- Job: carries one levelling foot at the end of a router's hollow leg and passes the machine's weight into the leg.
- Foot: M20 stud, upright, turned from above with a socket wrench and locked by an M20 nut from below. Its axis is the datum.
- Leg: two upright steel faces, 178 mm apart inside, lie evenly before and behind the axis. The end wall's inner face is 44 mm outboard of it. Toward the machine's middle the leg is open.
- The lower edges of the leg's faces are 20 mm above the floor; nothing of this part may hang below them.
- Load: machine and workpiece weigh up to 1,500 kg. On a bad floor two feet may carry it all, 7.4 kN each.
- Workshop floor, damp at times.
- 1,200 a year.

The foot pushes up in the middle of a 178 mm gap, so this is a short beam between the leg's two faces. I make it a plain plate, 178 x 88 mm, which reaches 44 mm to each side of the stud and so touches the end wall as well.

Thickness follows from the 7.4 kN. The bending moment is 7,400 x 178 / 4 = 329 N m. Across the hole 68 mm of width is left, and at 20 mm thick that gives 73 MPa. At 10 mm it would be 290 MPa, above the yield of S235.

The same 20 mm gives the M20 thread one diameter of length, so no nut has to be welded on. The blank is laser-cut from S235, which welds to the leg without preheating. Hole and thread are cut after welding, when heat can no longer pull them out of line.

The model, in OpenSCAD:

```openscad
// Leg sole.

$fn = 96;

FOOT_X = 735;
LEG_HALF = 785;
LEG_D = 190;
LEG_T = 6;
LEG_SOLE_L = 2 * (LEG_HALF - LEG_T - FOOT_X);
LEG_SOLE_T = 20;
HOLE_D = 20;
eps = 0.01;

difference() {
    translate([-LEG_SOLE_L / 2, -(LEG_D - 2 * LEG_T) / 2, 0])
        cube([LEG_SOLE_L, LEG_D - 2 * LEG_T, LEG_SOLE_T]);
    translate([0, 0, -eps])
        cylinder(d = HOLE_D, h = LEG_SOLE_T + 2 * eps);
}
```
